On a small linear stage, a gearmotor's 10 mm shaft comes down through a plate and ends 16.1 mm below it, with a 0.5 mm deep flat on its last 14 mm. This part takes the motor's torque, up to 0.17 N m at 440 rpm in both directions, to an idler with 17 teeth of module 1 and 20 degree pressure angle. The idler's axis is 19.5 mm away and its 6 mm face lies 1 to 7 mm below the plate; another plate closes the space at 22 mm. Two are made a year.

Centre distance and idler leave one tooth count: 2 x 19.5 - 17 = 22. The tooth load is small, 0.17 N m / 11 mm = 15 N, so the 6 mm face that matches the idler is ample. I choose steel C45, turned and hobbed.

The shaft's flat suggests a set screw, and that needs a hub. It is 8 mm high and sits below the teeth, where a key can reach the screw. Its diameter is 19 mm, just under the 19.5 mm tooth root, so the hob runs out over it without touching. The wall is then 4.5 mm, enough thread for an M4 screw.

The whole gear is 14 mm long and ends 1.1 mm before the shaft does, which puts the screw on the flat. The toothed rim keeps square corners, and the bore has a 0.3 mm lead-in at both ends.

The model, in build123d:

```python
"""Motor gear. z = 0 is the upper face of its teeth, 1 mm below the plate that the shaft comes through; the hub points down."""

from math import acos, cos, degrees, pi, radians, sin, tan
from build123d import *

LEAD_IN = 0.3
MODULE, BACKLASH = 1, 0.06
SHAFT_D = 10
MOTOR_TEETH = 22
STAGE_FACE = 6
MOTOR_HUB = 19
STAGE_HUB_H = 8
UP, DOWN = (0, 0, 1), (0, 0, -1)
UNDER_TOP = (Align.CENTER, Align.CENTER, Align.MAX)


def polar(radius, angle):
    return (radius * cos(radians(angle)), radius * sin(radians(angle)))


def on(spots, z, out=UP):
    """Hole mouths at height z, open toward out."""
    return mouths([(x, y, z) for x, y in spots], out)


def mouths(points, out):
    return [Plane(point, z_dir=out).location for point in points]


def hole(places, d, depth, lead_in=0):
    with Locations(*places):
        Hole(d / 2, depth)
        if lead_in:
            Cone(d / 2 - lead_in, d / 2 + lead_in, 2 * lead_in, align=UNDER_TOP, mode=Mode.SUBTRACT)


def lead_in(places, d, size=LEAD_IN):
    with Locations(*places):
        Cone(d / 2 - size, d / 2 + size, 2 * size, align=UNDER_TOP, mode=Mode.SUBTRACT)


def stepped(*steps, edge=LEAD_IN):
    """Outline (radius, z) of a turned piece from its steps (diameter, z0, z1), with every outer corner chamfered."""
    points = []
    for k, (d, z0, z1) in enumerate(steps):
        r = d / 2
        below = steps[k - 1][0] / 2 if k else 0
        above = steps[k + 1][0] / 2 if k + 1 < len(steps) else 0
        points += [(r - edge, z0), (r, z0 + edge)] if r - below > edge else [(r, z0)]
        points += [(r, z1 - edge), (r - edge, z1)] if r - above > edge else [(r, z1)]
    return points


def half_section(outline):
    with BuildSketch(Plane.XZ) as sketch:
        with BuildLine():
            Polyline((0, outline[0][1]), *outline, (0, outline[-1][1]), close=True)
        make_face()
    return sketch.sketch


def tooth_gaps(teeth, z):
    """What the hob takes from a blank: involute teeth of 20 degrees, the first on +x."""
    pitch_r = MODULE * teeth / 2
    base, root, tip = pitch_r * cos(radians(20)), pitch_r - 1.25 * MODULE, pitch_r + 1.2 * MODULE

    def flank(r, angle, side):
        roll = acos(base / max(r, base))
        half = (pi * MODULE / 2 - BACKLASH) / (2 * pitch_r) + tan(radians(20)) - radians(20) - (tan(roll) - roll)
        return polar(r, angle + side * degrees(half))

    start, step = max(base, root), 360 / teeth
    radii = (start, (start + tip) / 2, tip)
    with BuildSketch() as gap:
        with BuildLine():
            for angle, side in ((0, 1), (step, -1)):
                ThreePointArc(*(flank(r, angle, side) for r in radii))
                if base > root:
                    Line(flank(root, angle, side), flank(base, angle, side))
            Line(flank(tip, 0, 1), flank(tip, step, -1))
            ThreePointArc(flank(root, 0, 1), polar(root, step / 2), flank(root, step, -1))
        make_face()
    with BuildSketch(Plane.XY.offset(z)) as gaps:
        with PolarLocations(0, teeth):
            add(gap.sketch)
    return gaps.sketch


def gear_od(teeth):
    return MODULE * (teeth + 2)


def through_bore(d, z0, z1):
    hole(on([(0, 0)], z1), d, z1 - z0, LEAD_IN)
    lead_in(on([(0, 0)], z0, DOWN), d)


def set_screw_hole(hub_d, z, m, angle=0):
    hole(mouths([(*polar(hub_d / 2, angle), z)], (*polar(1, angle), 0)), m, hub_d / 2)


def blank(*steps):
    """A gear's blank: the rim that takes the teeth keeps its square corners."""
    rim = max(d for d, _, _ in steps) / 2
    _, z0, z1 = max(steps)
    points = [p for p in stepped(*steps) if p[0] < rim - LEAD_IN - 0.01]
    return [p for p in points if p[1] <= z0] + [(rim, z0), (rim, z1)] + [p for p in points if p[1] >= z1]


STAGE_GEAR_H = STAGE_FACE + STAGE_HUB_H
STAGE_SET = -STAGE_FACE - STAGE_HUB_H / 2
MOTOR_GEAR = blank((MOTOR_HUB, -STAGE_GEAR_H, -STAGE_FACE), (gear_od(MOTOR_TEETH), -STAGE_FACE, 0))

with BuildPart() as part:
    revolve(half_section(MOTOR_GEAR), Axis.Z)
    extrude(tooth_gaps(MOTOR_TEETH, 0), STAGE_FACE, dir=DOWN, mode=Mode.SUBTRACT)
    through_bore(SHAFT_D, -STAGE_GEAR_H, 0)
    set_screw_hole(MOTOR_HUB, STAGE_SET, 4)

result = part.part
```
